Inside a secret ballot box, a voter's fingers must find a ridge that parts aye from no, and a 16 mm ball let go beside it must stay on its side. The ridge stands in a housing of the plywood deck, 6.2 mm wide and 139.5 mm long, that starts at the front board's inner face; take the housing's floor at that end as datum. The deck's surface is 8 mm up at the front, 4 mm up in a gutter that crosses 20 to 48 mm back, and 18 mm up at the rear. The hand comes in through an 86 mm bore that ends at the front board's inner face, with its axis 74 mm up. Knuckles need room just behind the bore, and fingertips will rub the part. It is needed 200 times a year, and the roof is 151 mm up.

The fingers should meet this part straight ahead, but the hand shouldn't catch on it on the way in. The bore's lowest point is 31 mm up, so the front end is 30 mm high. From there the edge slopes down to make room for the knuckles. At 50 mm back it rises to a nose 48 mm high, 17 mm above the bore's lowest point, rounded at 10 mm for the fingertips.

The lowest point of the dip is over 9 mm above the gutter. A ball's centre is 8 mm up, so a ball rolling in the gutter meets a wall there.

It is oak, routed from strip planed to 6 mm, which leaves 0.2 mm for glue in the housing. The whole upper edge is rounded at 2.9 mm from both faces. Only 0.2 mm stays flat, so a ball can't rest on it. A ball dropped exactly on the edge can still go either way.

The part in FreeCAD (millimetres):

```python
"""Divider, drawn lying on its side: x runs back from the front end, y up from the housing's floor, z through the thickness."""

import FreeCAD as App
import Part
from FreeCAD import Vector

CASE_D = 160
BACK_T = 10
FRONT_T = 10
SLACK = 0.5
SIDE_D = CASE_D - BACK_T
DECK_D = SIDE_D - FRONT_T - SLACK
DIVIDER_T = 6
DIVIDER_H = 48
DIVIDER_FRONT_H = 30
NOSE_Y, NOSE_R, WAIST_H, WAIST_R = 50, 10, 12, 4
CREST_R, CREST_LAND = DIVIDER_T / 2, 0.2  # its upper edge is round and sheds a ball


def divider_blank():
    """Hollowed behind the throat for the knuckles; the fingertips meet its nose and pass to one side."""
    points = [(0, 0), (DECK_D, 0), (DECK_D, DIVIDER_H), (NOSE_Y, DIVIDER_H), (NOSE_Y, WAIST_H), (0, DIVIDER_FRONT_H), (0, 0)]
    outline = Part.makePolygon([Vector(x, y, 0) for x, y in points])
    blank = Part.Face(outline).extrude(Vector(0, 0, DIVIDER_T))
    for height, radius in (DIVIDER_H, NOSE_R), (WAIST_H, WAIST_R):
        corner = Vector(NOSE_Y, height, DIVIDER_T / 2)
        edge = min(blank.Edges, key=lambda e: e.CenterOfMass.distanceToPoint(corner))
        blank = blank.makeFillet(radius, [edge])
    return blank


blank = divider_blank()
# the two long edges of the top; the fillet runs on along the tangent edges, round the nose and down to the front end
crest = [e for e in blank.Edges if e.CenterOfMass.y > DIVIDER_H - 0.01 and e.Length > 2 * DIVIDER_T]
divider = blank.makeFillet(CREST_R - CREST_LAND / 2, crest)

result = divider
Part.show(result)
```
